- Holds a rubber cable bush at each end of a cable run that twists between a robot's base and its turret, so that the twist stays between the two bushes.
- Bush: made for a 48 mm hole in 4 mm plate; its lips are Ø52.
- Fixing, from the bush's centre: two M5 threads, 44 mm to either side. At one place they are in a cast pad, at the other in two 8 mm hexagon posts.
- At the posts, a motor's flat flank runs parallel to the line of the threads, 33 mm from it.
- Load: the cables' weight and their twist over ±165°.
- Dry, closed room.
- 600 a year.

One flat plate serves both places. The bush sets its thickness at 4 mm and its hole at Ø48, and the threads set two 5.5 mm clearance holes at ±44 mm.

The motor decides the width. At 58 mm the plate's edge is 29 mm from the centre line, 4 mm clear of the motor, and 5 mm of metal remains beside the hole. Steel is stiff enough for that narrow ring under cable loads. The length is 104 mm, which leaves 5.25 mm beyond each screw hole. The corners have a 20 mm radius, so nothing sharp faces the cables.

Laser cutting makes the outline and all three holes in one pass and needs no tool. The edges are tumbled so that they do not cut the bush, and the plate is zinc plated against rust.

CAD program (build123d, mm):

```python
"""Harness bracket."""

import math
from build123d import *

CLEARANCE = {2: 2.4, 3: 3.4, 4: 4.5, 5: 5.5, 6: 6.6, 8: 9, 10: 11, 12: 14}
BRACKET_SIZE = (58, 104, 4)
BRACKET_HOLES = [(0, -44), (0, 44)]
BUSH_D = 48


def outline(circles, inset=0):
    """The face inside arcs (x, y, r) and their common tangents, counterclockwise; a negative r is a hollow."""
    circles = [(x, y, r - inset) for x, y, r in circles]
    normals = []
    for (x0, y0, r0), (x1, y1, r1) in zip(circles, circles[1:] + circles[:1]):
        ratio = (r0 - r1) / math.hypot(x1 - x0, y1 - y0)
        normals.append(math.atan2(y1 - y0, x1 - x0) - math.acos(ratio if abs(ratio) < 1 - 1e-10 else round(ratio)))
    edges = []
    for k, (x, y, r) in enumerate(circles):
        a, b, (nx, ny, nr) = normals[k - 1], normals[k], circles[(k + 1) % len(circles)]
        sweep = (b - a) % math.tau if r > 0 else -((a - b) % math.tau)
        points = [Vector(x + r * math.cos(t), y + r * math.sin(t)) for t in (a, a + sweep / 2, b)]
        edges.append(Edge.make_three_point_arc(*points))
        onward = Vector(nx + nr * math.cos(b), ny + nr * math.sin(b))
        if (onward - points[2]).length > 1e-3:
            edges.append(Edge.make_line(points[2], onward))
    return Face(Wire(edges))


def oblong(w, h, r, x=0, y=0):
    return [(x + i * (w / 2 - r), y + j * (h / 2 - r), r) for i, j in ((1, -1), (1, 1), (-1, 1), (-1, -1))]


shape = outline(oblong(*BRACKET_SIZE[:2], 20))
t = BRACKET_SIZE[2]
holes = [(BUSH_D, [(0, 0)]), (CLEARANCE[5], BRACKET_HOLES)]
windows = ()

with BuildPart() as flat:
    with BuildSketch():
        add(shape)
        for window in windows:
            add(window, mode=Mode.SUBTRACT)
        for d, spots in holes:
            with Locations(*spots):
                Circle(d / 2, mode=Mode.SUBTRACT)
    extrude(amount=t)

result = flat.part
```
